This strap holds down a 2 kg battery in a patrol vehicle that may roll off a step, so it must take 100 N upward (5 g) and keep the battery from sliding in y. The battery is 176 mm long in y and 56 high, and rests on pads 2 mm above a tray floor; a foam pad on top, 3 mm thick when free, should be squeezed to 2 mm. M5 studs stand at x ±14, y ±99.5 from the battery's centre and take nuts 8 mm across flats. Electronics begin 68 mm above the tray floor, and the hull opening that everything passes is 224 mm wide in y; the yearly need is 200.

One hat-shaped strap does both jobs: its top presses down and its uprights stop the battery in y. It is folded from 2 mm DC01, 44 mm wide, and zinc plated.

As a beam between the uprights, the top sees 100 × 177 / 8 = 2,200 N mm. Over 44 × 2² / 6 = 29 mm³ that is 75 MPa, well below the steel's yield.

The inside height is 60 mm: 56 for the battery and 2 for each pad, so the feet meet the tray just as the top pad is squeezed to 2 mm. The top ends at 62 mm, below the electronics. The uprights leave 0.5 mm at each end of the battery. The feet reach y ±105, which gives the nuts flat sheet beyond the bend and still passes the opening.

The part in CadQuery (millimetres):

```python
"""Battery strap."""

import cadquery as cq

CLEAR = {2: 2.4, 3: 3.4, 4: 4.5, 5: 5.5, 6: 6.6}  # clearance holes
BATTERY = (140, 176, 56)
PAD_T = 2
STRAP_W = 44
STRAP_T = 2
FOOT_Y = 105
STUDS = (28, 199)
STRAP_H = BATTERY[2] + 2 * PAD_T + STRAP_T


def both_ends(half):
    return [*half, *[(-u, v) for u, v in reversed(half)]]


y = BATTERY[1] / 2 + 0.5 + STRAP_T
outside = both_ends([(FOOT_Y, STRAP_T), (y, STRAP_T), (y, STRAP_H)])
inside = both_ends([(FOOT_Y, 0), (y - STRAP_T, 0), (y - STRAP_T, STRAP_H - STRAP_T)])

strap = cq.Workplane("YZ").polyline(outside + inside[::-1]).close().extrude(STRAP_W / 2, both=True)

# inner side of the bends, then the outer side
strap = (
    strap.edges("|X")
    .filter(lambda e: abs(e.Center().y) < FOOT_Y - 1 and 1 < e.Center().z < STRAP_H - 1)
    .fillet(STRAP_T)
)
strap = (
    strap.edges("|X")
    .filter(lambda e: abs(e.Center().y) < FOOT_Y - 1 and not 1 < e.Center().z < STRAP_H - 1)
    .fillet(2 * STRAP_T)
)

strap = strap.cut(cq.Workplane("XY").rarray(*STUDS, 2, 2).circle(CLEAR[5] / 2).extrude(STRAP_T))

result = strap
```
